Needed: the shaft that carries the tool-roll drive along a robot's wrist-pitch axis, from a toothed belt outside the forearm to a mitre gear at the wrist's centre. Distances run outward from that centre. The gear's 5 mm bore runs from 6.5 to 14.5 mm, with an M3 set screw at 11.8 mm. Two 10 × 19 × 5 mm bearings sit in a hollow journal, at 14.5 to 19.5 mm and 33 to 38 mm; their outer rings are bonded there. An HTD 3M belt, 4 mm wide, is centred at 43 mm and comes from a flanged pulley of 20 teeth at equal speed. A cover limits the length at 47 mm. Peak torque is 0.29 N m, the belt pulls with up to 60 N, and the speed is about 6,000 rpm. Build rate: 1,200 robots a year, one shaft in each.

Belt and gear both overhang their bearings, so the shaft has to be stiff between them. I keep it at 10.007 mm from 14.5 to 38 mm. That is one turned diameter, a light press fit in both bearings. At the outer bearing the belt bends it by 60 × 7.5 / 98 = 5 MPa.

The material is C45, turned, milled, grooved and blackened. The pulley is part of the shaft: 20 grooves in a head 18.3 mm across and 5 mm wide, ending at 45.5 mm, just inside the cover. A separate pulley would need a hub that doesn't fit there.

A 12 mm shoulder behind the head stops the outer bearing. At the other end the shaft steps down to 5 mm for the gear, whose back then rests against the inner bearing. Twisting stress there is 16 × 290 / (π × 5³) = 12 MPa.

A flat 0.5 mm deep and 3.5 mm long under the set screw keeps the gear from turning on the shaft.

The part in FreeCAD (millimetres):

```python
"""Cross shaft."""

import math
import FreeCAD as App
import Part
from FreeCAD import Vector


def pitch_radius(teeth):
    return teeth * BELT_PITCH / (2 * math.pi)


PRESS = 0.014  # the interference of a bearing's tight ring; half of it in the small bearings
SHAFT_FLAT = 0.5
BELT_PITCH = 3
BELT_LAND = 0.38
GROOVE_RADIUS, GROOVE_DEPTH, GROOVE_TIP, GROOVE_MOUTH = 0.95, 1.28, 0.3, 2.54  # root and tip radius, joined by flanks that each lean out by about 13 degrees
BELT = {"J5": (86, 20, 20, 4)}  # teeth of belt, driven pulley and motor pulley; width
FOREARM_MID = -2
FOREARM_HALF = 40
FOREARM_LEFT = FOREARM_MID + FOREARM_HALF
WRIST_BELT_OUT = 5  # the belts' middles, beyond the casting's sides
INPUT_BEARING = (10, 19, 5)
SET_11_SHAFT = 5  # J6
MITRE_BACK = 14.5
MITRE_SCREW = 11.8
SMALL_PULLEY, SMALL_PULLEY_WIDTH = 2 * (pitch_radius(BELT["J5"][1]) - BELT_LAND), 5
J6_PULLEY_END = WRIST_BELT_OUT + FOREARM_LEFT + SMALL_PULLEY_WIDTH / 2
CROSS_SHAFT_START = 6.5
CROSS_SHAFT = [(SET_11_SHAFT, MITRE_BACK), (INPUT_BEARING[0] + PRESS / 2, FOREARM_LEFT), (12, J6_PULLEY_END - SMALL_PULLEY_WIDTH), (SMALL_PULLEY, J6_PULLEY_END)]  # steps are (diameter, up to z)
FLAT_LENGTH = 3.5


def toward(start, angle, distance):
    a = math.radians(angle)
    return start + Vector(math.cos(a), math.sin(a), 0) * distance


def half_section(start, outside, edge=0.3):
    """(radius, z) round a shaft whose steps grow upward, with a lead-in chamfer on every outside corner."""
    section = [(0, start)]
    z = start
    for d, to in outside:
        section += [(d / 2 - edge, z), (d / 2, z + edge), (d / 2, to)]
        z = to
    r = outside[-1][0] / 2
    section[-1:] = [(r, z - edge), (r - edge, z), (0, z)]
    return section


def turned(start, outside):
    points = [Vector(r, 0, z) for r, z in half_section(start, outside)]
    profile = Part.Face(Part.makePolygon(points + points[:1]))
    return profile.revolve(Vector(0, 0, 0), Vector(0, 0, 1), 360)


def groove(teeth):
    """The groove on the x axis: its root, the rounded tips of the two teeth, and the open air beyond."""
    outside, half = pitch_radius(teeth) - BELT_LAND, GROOVE_MOUTH / 2
    root = Vector(outside - GROOVE_DEPTH + GROOVE_RADIUS, 0, 0)
    tip = Vector(math.sqrt((outside + 0.01 - GROOVE_TIP) ** 2 - half ** 2), half, 0)
    across = tip - root

    # the flank touches both circles, square to this direction
    normal = math.degrees(math.atan2(across.y, across.x) + math.acos((GROOVE_RADIUS + GROOVE_TIP) / across.Length))
    out = math.degrees(math.atan2(tip.y, tip.x))
    upper = [
        toward(root, normal, GROOVE_RADIUS),
        toward(tip, normal - 180, GROOVE_TIP),
        toward(tip, (normal - 180 + out) / 2, GROOVE_TIP),
        toward(tip, out, GROOVE_TIP),
        toward(tip, out, GROOVE_TIP + 1),
    ]
    lower = [Vector(p.x, -p.y, 0) for p in upper]

    return Part.Face(Part.Wire([
        Part.makeLine(lower[4], lower[3]),
        Part.Arc(lower[3], lower[2], lower[1]).toShape(),
        Part.makeLine(lower[1], lower[0]),
        Part.Arc(lower[0], Vector(outside - GROOVE_DEPTH, 0, 0), upper[0]).toShape(),
        Part.makeLine(upper[0], upper[1]),
        Part.Arc(upper[1], upper[2], upper[3]).toShape(),
        Part.makeLine(upper[3], upper[4]),
        Part.makeLine(upper[4], lower[4]),
    ]))


def cut_grooves(shape, teeth, start, end):
    """Cuts the belt's grooves, running out past both ends of the pulley."""
    cutter = groove(teeth).translated(Vector(0, 0, start - 1)).extrude(Vector(0, 0, end - start + 2))
    return shape.cut([cutter.rotated(Vector(0, 0, 0), Vector(0, 0, 1), 360 * k / teeth) for k in range(teeth)])


def shaft_flat(z, d):
    """What the flat on the +X side takes away."""
    return Part.makeBox(2, 12, FLAT_LENGTH, Vector(d / 2 - SHAFT_FLAT, -6, z - FLAT_LENGTH / 2))


end = CROSS_SHAFT[-1][1]
shaft = turned(CROSS_SHAFT_START, CROSS_SHAFT)
shaft = shaft.cut(shaft_flat(MITRE_SCREW, SET_11_SHAFT))
shaft = cut_grooves(shaft, BELT["J5"][1], end - SMALL_PULLEY_WIDTH, end)

result = shaft
Part.show(result)
```
